- Closes a filter and bag compartment in a litter box's roof, lets air out, and blocks the carrying grip from sliding forward.
- Datum: roof level, the recess's rear edge, on the box's centreline; x right as seen from the front, f forward, d down, mm.
- Recess: x −70.5 to 67.5, straight to f 79 on the right and f 86.5 on the left, then half oval to f 112; floor at d 23. The roof curves down toward the front from f 83, on a 35 radius.
- Hinge bars: 3.5 diameter, x −63, d 5.5, f 12 and 68, each free over 5.3.
- Rest posts: x 65.5, f 6 and 73, tops at d 2.
- Catch window in the right wall: f 21, 17 wide, upper edge at d 17.
- Finger notch beyond the right edge: f 48, 22 wide, 12 deep, out to x 89.5.
- Grip's tip: 27 wide, d 6 to 23; f 0.5 at its foot, leaning back to f −2.7 at d 6.
- Opens by fingertip at 10 N or less and stays open past upright.
- Damp indoor air; basketwork look; 60,000 a year.

The two hinge clips and the catch must flex, so the lid is one polypropylene moulding. A side core forms the clips' bores; everything else pulls straight.

The plate is 2 mm thick, follows the roof's curve and leaves 1 mm round its free edges. On the hinge side the gap is 4 mm, room for that edge to turn. Each clip's throat is 2.8 mm wide, so it snaps over the 3.5 mm bar by 0.35 mm a side. The throats look down when the lid is shut and sideways when it stands open, so an upward pull does not unclip it.

On the right a leg 1.5 mm thick carries a barb with 1.2 mm of bite. The barb's 45 degree upper ramp lets a lift on the finger tab cam it out, at an estimated 6 to 8 N, still to be tested.

Ribs 7 mm deep stiffen the plate. One at the rear is 11 mm deep and overlaps the grip's tip by 7 mm. Air leaves by 24 vents of 3.6 × 5 mm, set in the weave.

The part in FreeCAD (millimetres):

```python
"""Lid, in the box's coordinates: x right, y to the rear, z up from the floor. The brief's datum is at (0, -87, 375)."""

import math

import FreeCAD as App
import Part
from FreeCAD import Vector

WALL = 2
HALF_W, HALF_L, CORNER = 181, 233, 90
SEAT, ROOF = 171, 375  # heights from the box's floor; the hood sits on the tray at SEAT
RIM_TOP = SEAT + WALL
SIDE_SLOPE, END_SLOPE, SIDE_SHOULDER, END_SHOULDER = 13.5, 9.5, 85, 35
ROW = 15
RELIEF = 1
STRIP_W = 10.5
STRAND_L = 19
RAMP = 7.5  # each strip and strand slopes in on the right, toward the catch
LEDGE_Z = 352
LID_HALF = 66.5
LID_REAR = -88
LID_OVAL = -166
LID_TIP = -198
LID_GAP = 1
VENT_Y, VENT_PITCH, VENT, VENT_COLUMNS, VENT_ROWS = -123, 16, (3.6, 5), 8, 3
THUMB_Y = -135
THUMB_W = 16
THUMB_OUT = 16
THUMB_T = 2.3
HINGE_X, HINGE_Z, HINGE_YS, HINGE_D, HINGE_PLAY = -63, 369.5, (-99, -155), 3.5, 0.25
CLIP_W = 4.5
CLIP_R = 3.4
CLIP_SNAP = 0.35
RIB_T = 1.2
RIB_H = 7
LOCK_H = 11
CATCH_Y, CATCH_W, CATCH_T, CATCH_Z, CATCH_BITE = -108, 16, 1.5, 358, 1.2
GRIP_HALF = 14
WING_HALF = 20


def slope(degrees):
    return math.tan(math.radians(degrees))


def rounded(width, length, radius, z, at=(0, 0)):
    """A rectangle with round corners at height z."""
    x, y = width / 2 - radius, length / 2 - radius
    centres = [Vector(at[0] + i * x, at[1] + j * y, z) for i, j in ((1, 1), (-1, 1), (-1, -1), (1, -1))]
    if not radius:
        return Part.makePolygon([*centres, centres[0]])
    arcs = [Part.makeCircle(radius, c, Vector(0, 0, 1), 90 * k, 90 * k + 90) for k, c in enumerate(centres)]
    edges = []
    for k, arc in enumerate(arcs):
        edges += [Part.makeLine(arcs[k - 1].Vertexes[-1].Point, arc.Vertexes[0].Point), arc]
    return Part.Wire(edges)


def drafted(width, length, radius, narrow, wide, degrees, at=(0, 0)):
    """A block with round corners that has these sizes at height narrow and grows toward height wide."""
    grow = abs(wide - narrow) * slope(degrees)
    return Part.makeLoft(
        [
            rounded(width, length, radius, narrow, at),
            rounded(width + 2 * grow, length + 2 * grow, radius + grow if radius else 0, wide, at),
        ],
        True,
        True,
    )


def prism(corners, plane, start, end):
    """A list of corners, drawn on the plane and extruded from start to end."""
    place = {
        "XY": lambda u, v, w: Vector(u, v, w),
        "XZ": lambda u, v, w: Vector(u, w, v),
        "YZ": lambda u, v, w: Vector(w, u, v),
    }[plane]
    points = [place(u, v, start) for u, v in corners]
    return Part.Face(Part.makePolygon([*points, points[0]])).extrude(place(0, 0, end - start))


def strip(length):
    """A strip between two strand groups; it arches out of the roof."""
    rise = RELIEF + 0.3
    radius = length**2 / (8 * rise) + rise / 2
    angle, crest, half = 2 * math.degrees(math.atan2(length / 2, radius - rise)), RELIEF, STRIP_W / 2
    section = [(-half, crest - 1.4), (-half, crest - RELIEF - 0.1), (RAMP - half, crest), (half, crest), (half, crest - 1.4)]
    points = [Vector(0, y, z) for y, z in section]
    centre, axis = Vector(0, 0, crest - radius), Vector(0, 1, 0)
    face = Part.Face(Part.makePolygon([*points, points[0]]))
    return face.revolve(centre, axis, angle).rotated(centre, axis, -angle / 2)


def strands(width):
    """Three strands side by side, where they cross over a strip."""
    top, half = RELIEF, STRAND_L / 2
    ridges = [(width * (k / 6 - 0.5), top if k % 2 else top - width / 24) for k in range(1, 6)]
    side = [(-half, -1), (half, -1), (half, top + 0.1), (1.5 * RAMP - half, top + 0.1), (-half, -0.2)]
    return prism([(width / 2, -0.5), *ridges[::-1], (-width / 2, -0.5)], "XZ", -half, half).common(
        prism(side, "YZ", -width, width)
    )


def weave(columns, rows, field):
    """One strip or strand group in each cell (column, row) of the roof, as far as it lies in the field."""
    length = 1.4 * VENT_PITCH
    over, under = (
        pad.rotated(Vector(0, 0, 0), Vector(0, 0, 1), 90) for pad in (strip(round(length)), strands(round(length * 0.36)))
    )
    pads = []
    for i in columns:
        for j in rows:
            pad = over if (i + j) % 2 else under
            woven = pad.translated(Vector(-j * ROW, VENT_Y + (i + 0.5) * VENT_PITCH, ROOF)).common(field)
            pads += [solid for solid in woven.Solids if solid.Volume > 8]
    return pads


def lean(z, degrees, shoulder, depth):
    """How far a wall of the hood has come in at height z."""
    rise, radius = z - ROOF + shoulder, shoulder - depth
    if rise < radius * math.sin(math.radians(degrees)):
        return (z - RIM_TOP) * slope(degrees) + depth / math.cos(math.radians(degrees))
    return (
        (ROOF - shoulder - RIM_TOP) * slope(degrees)
        + shoulder / math.cos(math.radians(degrees))
        - math.sqrt(max(radius**2 - rise**2, 0))
    )


def hood_plan(z, depth=0):
    """Half width, half length and corner radius of the hood at height z."""
    end = lean(z, END_SLOPE, END_SHOULDER, depth)
    return HALF_W - lean(z, SIDE_SLOPE, SIDE_SHOULDER, depth), HALF_L - end, CORNER - 1.25 * end


def dome(depth):
    """The top of the hood's plain form, this deep under its outer skin."""
    # Heights at which the end shoulder starts, and at which it reaches the roof
    end = ROOF - END_SHOULDER + (END_SHOULDER - depth) * math.sin(math.radians(END_SLOPE))
    top = ROOF - depth
    sections = []
    for k in range(7):
        z = top - (top - end) * (1 - k / 6) ** 2
        half_w, half_l, corner = hood_plan(z, depth)
        sections.append(rounded(2 * half_w, 2 * half_l, corner, z))
    return Part.makeLoft(sections, True, False, False, 8)


def lid_blank():
    """A rectangle with a half oval in front, as high as the lid."""
    corners = [
        Vector(LID_HALF, LID_OVAL, LEDGE_Z),
        Vector(LID_HALF, LID_REAR, LEDGE_Z),
        Vector(-LID_HALF, LID_REAR, LEDGE_Z),
        Vector(-LID_HALF, LID_OVAL, LEDGE_Z),
    ]
    oval = Part.Ellipse(Vector(0, LID_OVAL, LEDGE_Z), LID_HALF, LID_OVAL - LID_TIP)
    outline = Part.Wire(
        [
            *Part.makePolygon(corners).Edges,
            Part.ArcOfEllipse(oval, math.pi, 1.5 * math.pi).toShape(),
            Part.ArcOfEllipse(oval, 1.5 * math.pi, 2 * math.pi).toShape(),
        ]
    )
    return Part.Face(outline).extrude(Vector(0, 0, ROOF + 1 - LEDGE_Z))


def on_hinge(d, start, end):
    """A round bar on the lid's axis."""
    return Part.makeCylinder(d / 2, end - start, Vector(HINGE_X, start, HINGE_Z), Vector(0, 1, 0))


def vents():
    vent = drafted(*VENT, 1, ROOF - WALL - 0.5, ROOF + 2, 3, (0, VENT_Y))
    return [
        vent.translated(Vector((i - (VENT_COLUMNS - 1) / 2) * ROW, (j - (VENT_ROWS - 1) / 2) * VENT_PITCH, 0))
        for i in range(VENT_COLUMNS)
        for j in range(VENT_ROWS)
    ]


def lid_catch():
    """A springy leg that covers its window, with a barb: a lead-in below, and a 45 degree ramp above that a pull on the tab cams out"""
    tip, top, foot = LID_GAP / 2 + CATCH_BITE + 0.1, CATCH_Z - CATCH_BITE - 0.2, LEDGE_Z + 0.4
    side = [
        (-CATCH_T, ROOF - 0.5),
        (0.35 - CATCH_T, foot),
        (0.2, foot),
        (tip, top - 0.5),
        (tip, top),
        (0.3, top + tip - 0.3),
        (0.15, ROOF - 0.5),
    ]
    return (
        prism(side, "XZ", -CATCH_W, CATCH_W)
        .common(drafted(10, CATCH_W, 0, LEDGE_Z, ROOF, 0.6))
        .translated(Vector(LID_HALF, CATCH_Y, 0))
    )


def hinge_clip(y):
    """A clip that snaps down over a hinge bar; its mouth looks sideways when the lid stands open"""
    throat, top = HINGE_D / 2 - CLIP_SNAP, ROOF - 1 - HINGE_Z
    neck = [(CLIP_R, 0), (CLIP_R + 0.05, top), (-CLIP_R - 0.05, top), (-CLIP_R, 0)]
    mouth = [
        (throat - 0.02, 0),
        (throat, -1.5),
        (throat + 1, -4),
        (-throat - 1, -4),
        (-throat, -1.5),
        (0.02 - throat, 0),
    ]
    return (
        Part.makeCylinder(CLIP_R, 2 * CLIP_W, Vector(0, -CLIP_W, 0), Vector(0, 1, 0))
        .fuse(prism(neck, "XZ", -CLIP_W, CLIP_W))
        .cut(prism(mouth, "XZ", -CLIP_W - 1, CLIP_W + 1))
        .translated(Vector(HINGE_X, y, HINGE_Z))
        .common(drafted(20, CLIP_W, 0, HINGE_Z - 4, ROOF, 0.6, (HINGE_X, y)))
    )


def make_lid():
    under, lock_y = ROOF - WALL, LID_REAR - 0.8
    lid = lid_blank().common(dome(0)).cut(dome(WALL))
    lid = lid.fuse(drafted(2 * THUMB_OUT, THUMB_W, 7, ROOF - 0.2, ROOF - 0.2 - THUMB_T, 2, (LID_HALF, THUMB_Y)))

    # Ribs stiffen the lid; the rearmost, on two gussets, stands before the grip's tip and keeps it from sliding forward
    rib = prism(
        [
            (HINGE_X, under + 1),
            (HINGE_X, under - 0.5),
            (HINGE_X + 3, under - 1.5),
            (HINGE_X + 6, under - RIB_H),
            (LID_HALF - 15, under - RIB_H),
            (LID_HALF - 2, under + 1),
        ],
        "XZ",
        -HALF_L,
        0,
    )
    for y in HINGE_YS:
        lid = lid.fuse(rib.common(drafted(2 * LID_HALF, RIB_T, 0, under - RIB_H - 1, under + 1, 0.5, (0, y))))
    lid = lid.fuse(
        drafted(RIB_T, HINGE_YS[0] - HINGE_YS[1], 0, under - RIB_H, under + 1, 0.5, (HINGE_X + 7, sum(HINGE_YS) / 2))
    )
    lid = lid.fuse(drafted(2 * WING_HALF, RIB_T, 0.4, under - LOCK_H, under + 1, 0.5, (0, lock_y)))
    gusset = prism(
        [(lock_y, under + 1), (lock_y, under - LOCK_H), (HINGE_YS[0], under - RIB_H), (HINGE_YS[0], under + 1)],
        "YZ",
        0,
        WING_HALF,
    ).common(drafted(RIB_T, 60, 0, under - LOCK_H, under + 1, 0.5, (GRIP_HALF / 2, lock_y)))
    lid = lid.fuse(gusset).fuse(gusset.mirror(Vector(0, 0, 0), Vector(1, 0, 0)))

    lid = lid.fuse(lid_catch())
    for y in HINGE_YS:
        lid = lid.fuse(hinge_clip(y))
    lid = lid.cut(vents()).cut(on_hinge(HINGE_D + HINGE_PLAY, HINGE_YS[1] - CLIP_W, LID_REAR))

    # A bead parts the smooth oval from the woven field
    lid = lid.fuse(drafted(2 * LID_HALF - 10, 1.2, 0.5, ROOF + RELIEF / 2, ROOF - 0.5, 10, (1.5, LID_OVAL + 1)))
    field = prism(
        [
            (HINGE_X + 5.5, LID_OVAL + 2),
            (LID_HALF - 2, LID_OVAL + 2),
            (LID_HALF - 2, LID_REAR - 2),
            (HINGE_X + 5.5, LID_REAR - 2),
        ],
        "XY",
        under,
        ROOF + 3,
    )
    return lid.fuse(weave(range(-3, 3), range(-4, 5), field)).removeSplitter()


result = make_lid()
Part.show(result)
```
